A robot's frame tubes stop short of the corner, and this piece closes it and takes the knocks: up to 760 N from another robot.

Datum: the wheel's steering axis, on the lower plate's top face. The frame's outer faces are x = 66.7 and y = -66.7 mm; the tubes end at x = -41.3 and y = 41.3. An upper plate lies 50.8 mm up, 4.76 thick, its corner R14 flush with the outer faces. The wheel sweeps a 54.3 mm radius. Bearing screws and their bosses hang 5.8 mm below the upper plate, out to y = -58.6, between x = -1.4 and 20.3, and likewise on the other side.

#10-32 screws come up through the lower plate at (-30, -54) and (54, 30). Both outer faces need 5.1 mm holes at 12.7 pitch: five columns from x = -22.2 to 28.6, mirrored on the other face, and three rows centred at 25.4 height. We need 1,000 a year, for indoor use.

The room between the wheel's sweep and the outer face is 12.4 mm. I use 9.5 mm at the foot, which leaves 2.9 mm to the wheel.

Solid nylon that thick would sink and cool slowly, so the PA6-GF30 moulding is two skins of about 2 mm, with 1.3 mm ribs between the hole columns and a 2 mm web at mid-height. The pockets open up and down with the mould. Two slides form the outer faces and the holes.

The corner stands 6.35 mm proud with a 13 mm radius, so it meets an obstacle before the frame does. It is cored from below. A lip rises round the upper plate's corner with a 0.3 mm gap, so that a hard push runs into the plate as well as into the screws.

Two bosses at the foot take threaded inserts and clear the wheel by 1.8 mm. A recess in each inner skin, 22 mm long and 7 mm high, makes room for the bearing screws.

The part in build123d (millimetres):

```python
"""Corner guard. Slides form the outer faces and the holes; the inner face and the ends have draft."""

import math
from build123d import *

INCH = 25.4
CUT = Mode.SUBTRACT


def twin(p):
    """The same place beside the other arm."""
    return -p[1], -p[0]


CORNER_PLANE = Plane((0, 0, 0), z_dir=(1, 1, 0))  # between the two arms
SPARE_HOLE = 5.1
INSERT_D = 6.4
FRAME, TUBE_W, TUBE_H = 2.625 * INCH, INCH, 2 * INCH
ROW = FRAME - TUBE_W / 2
GRID = INCH / 2
CORNER_R = 14
ROW_HOLES = [(ROW - k * GRID, -ROW) for k in range(13)]
ARM_T = 4.76
FORK_TURN = -45  # toward the frame's corner, the way that the bumper's middle rib runs
WALL, RIB_T, COVER_GAP = 1.8, 1.3, 0.3  # the lip's inner wall, the ribs between the pockets, and the lip's gap to the upper plate
DRAFT, DEEP_DRAFT, SHUT_DRAFT = 1, 0.6, 3  # on walls, in deep pockets, and where the mould's halves shut on each other
ROOT_R = 1  # at the pockets' floors, and half of it in the lip's groove
CORNER_GUARD_T, CORNER_GUARD_END, BUMPER_T, BUMPER_FROM, BUMPER_R, CORNER_GUARD_BLEND = 9.5, -39.2, INCH / 4, 35.5, 13, 25
SKIN, CELL_W, CELL_R, LIP_FROM, LIP_GROOVE_FROM = 2, 5.1, 1.4, 37.2, 42  # the guard is two skins with ribs between
BEARING_SCREW_ROOM = (22, 3.4, 7)  # in the inner skin: long, deep, high
GRID_FIRST, GRID_COLUMNS, GRID_ROWS = -0.875 * INCH, 5, 3
CORNER_SCREW = (-30, -ROW)
CORNER_BOSS_D = 11.4
CORNER_BOSS_H = 9.5
CORNER_SCREWS = [CORNER_SCREW, twin(CORNER_SCREW)]


def corners(sketch):
    """The vertices at which an outline turns sharply."""
    found, ends = [], [(tuple(edge.position_at(t)), edge.tangent_at(t)) for edge in sketch.edges() for t in (0, 1)]
    for vertex in sketch.vertices():
        ways = [way for at, way in ends if math.dist(at, (vertex.X, vertex.Y, vertex.Z)) < 1e-4]
        if len(ways) == 2 and abs(ways[0].dot(ways[1])) < 0.9999:
            found.append(vertex)
    return found


def near(sketch, *points):
    return [sketch.vertices().sort_by_distance((*p, 0))[0] for p in points]


def flat(sketch, z):
    return Plane.XY.offset(z) * sketch


def lean(height, angle=DRAFT):
    return height * math.tan(math.radians(angle))


def edges_at(body, z):
    return [edge for edge in body.edges() if all(abs((edge @ t).Z - z) < 1e-3 for t in (0, 0.5, 1))]


def drafted(sketch, z0, z1, angle=DRAFT, radius=0):
    """A sketch at z0, drawn to z1; it narrows on the way, and its far edges take the radius."""
    with BuildPart() as solid:
        extrude(flat(sketch, z0), amount=abs(z1 - z0), dir=(0, 0, math.copysign(1, z1 - z0)), taper=angle)
        if radius:
            fillet(edges_at(solid, z1), radius)
    return solid.part


def cones(places, d, z0, z1, angle=DRAFT, mode=Mode.ADD):
    """Bosses or cored holes, d across at z0 and narrowing toward z1."""
    with Locations(*(Location((p[0], p[1], (z0 + z1) / 2), (0 if z1 > z0 else 180, 0, 0)) for p in places)):
        Cone(d / 2, d / 2 - lean(abs(z1 - z0), angle), abs(z1 - z0), mode=mode)


def rectangle(u, v, radius=0):
    """From u[0] to u[1], and from v[0] to v[1]."""
    with BuildSketch() as outline:
        with Locations((sum(u) / 2, sum(v) / 2)):
            Rectangle(abs(u[1] - u[0]), abs(v[1] - v[0]))
        if radius:
            fillet(outline.vertices(), radius)
    return outline.sketch


def corner_plan():
    inner, proud = FRAME - CORNER_GUARD_T, FRAME + BUMPER_T
    side = [(CORNER_GUARD_END, -inner), (CORNER_GUARD_END, -FRAME), (BUMPER_FROM, -FRAME), (BUMPER_FROM + BUMPER_T, -proud)]
    with BuildSketch() as plan:
        Polygon(*side, (proud, -proud), *map(twin, side[::-1]), (inner, -inner), align=None)
        fillet(near(plan, (proud, -proud)), BUMPER_R)
        fillet(near(plan, *side[2:], *map(twin, side[2:])), BUMPER_R / 2)
        fillet(near(plan, (inner, -inner)), CORNER_GUARD_BLEND)
    return plan.sketch


def plate_corner(grow):
    """The upper plate's corner, grown all round."""
    return rectangle((-2 * FRAME, FRAME + grow), (-FRAME - grow, 2 * FRAME), CORNER_R + grow)


def corner_square(start):
    return rectangle((start, 2 * FRAME), (-2 * FRAME, -start))


def wall_cells():
    """The pockets between the skins: one round each column of holes, and one at the free end."""
    ribs = [GRID_FIRST + GRID * (k - 0.5) for k in range(GRID_COLUMNS + 1)]
    starts = [CORNER_GUARD_END + CORNER_GUARD_T - SKIN - CELL_W, *(x + RIB_T / 2 for x in ribs)]
    with BuildSketch() as cells:
        for start, rib in zip(starts, ribs):
            add(rectangle((start, rib - RIB_T / 2), (SKIN - FRAME, SKIN + CELL_W - FRAME), CELL_R))
        mirror(about=CORNER_PLANE)
    return cells.sketch


def bumper_cells():
    """The bumper is cored from below, up into its lip."""
    with BuildSketch() as cells:
        offset(corner_plan(), -SKIN)
        add(corner_square(GRID_FIRST + GRID * (GRID_COLUMNS - 0.5) + RIB_T / 2), mode=Mode.INTERSECT)
        Rectangle(4 * FRAME, RIB_T - 0.3, rotation=FORK_TURN, mode=CUT)
        fillet(corners(cells), SKIN)
    deck, top = TUBE_H - SKIN, TUBE_H + ARM_T - SKIN
    with BuildPart() as pockets:
        add(drafted(cells.sketch, 0, top, DEEP_DRAFT, ROOT_R / 2))
        add(drafted(plate_corner(COVER_GAP + WALL), top, deck - SKIN), mode=CUT)
        lip_end = drafted(rectangle((0, LIP_GROOVE_FROM), (-2 * FRAME, -ROW)), top, deck - SKIN)
        add([lip_end, lip_end.mirror(CORNER_PLANE)], mode=CUT)
        add(drafted(cells.sketch, 0, deck, DEEP_DRAFT, ROOT_R))
    return pockets.part


def grid_pins(length):
    """The holes of the wall on the -Y side."""
    with BuildPart() as pins:
        with BuildSketch(Plane.XZ.offset(FRAME)):
            with Locations((GRID_FIRST + GRID * (GRID_COLUMNS - 1) / 2, TUBE_H / 2)):
                with GridLocations(GRID, GRID, GRID_COLUMNS, GRID_ROWS):
                    Circle(SPARE_HOLE / 2)
        extrude(amount=-length)
    return pins.part


inner, far, top = FRAME - CORNER_GUARD_T, 2 * FRAME, TUBE_H + ARM_T
long, deep, high = BEARING_SCREW_ROOM
with BuildSketch() as behind:
    ends = [(CORNER_GUARD_END, -inner), (CORNER_GUARD_END, -far)]
    Polygon(*ends, (far, -far), *map(twin, ends[::-1]), (inner, -inner), align=None)
    fillet(near(behind, (inner, -inner)), CORNER_GUARD_BLEND)
with BuildPart() as guard:
    extrude(corner_plan(), amount=top)
    add(drafted(behind.sketch, 0, top, DEEP_DRAFT), mode=Mode.INTERSECT)
    with BuildPart(mode=Mode.PRIVATE) as over:  # all but the lip round the upper plate's corner
        extrude(flat(rectangle((-far, far), (-far, far)), TUBE_H), amount=ARM_T)
        add(drafted(corner_square(LIP_FROM), TUBE_H, top), mode=CUT)
        add(drafted(plate_corner(COVER_GAP + lean(ARM_T)), top, TUBE_H))
    add(over.part, mode=CUT)
    cones(CORNER_SCREWS, CORNER_BOSS_D, 0, CORNER_BOSS_H)
    cones(CORNER_SCREWS, INSERT_D, 0, CORNER_BOSS_H - SKIN, mode=CUT)
    add(drafted(wall_cells(), 0, (TUBE_H - SKIN) / 2, DEEP_DRAFT, ROOT_R), mode=CUT)
    add(drafted(wall_cells(), TUBE_H, (TUBE_H + SKIN) / 2, DEEP_DRAFT, ROOT_R), mode=CUT)
    add(bumper_cells(), mode=CUT)
    middle = (ROW_HOLES[3][0] + ROW_HOLES[4][0]) / 2
    screw_room = drafted(rectangle((middle - long / 2, middle + long / 2), (-inner - deep, -ROW)), TUBE_H, TUBE_H - high, SHUT_DRAFT)
    for cutter in (screw_room, grid_pins(CORNER_GUARD_T)):
        add([cutter, cutter.mirror(CORNER_PLANE)], mode=CUT)

result = guard.part
```
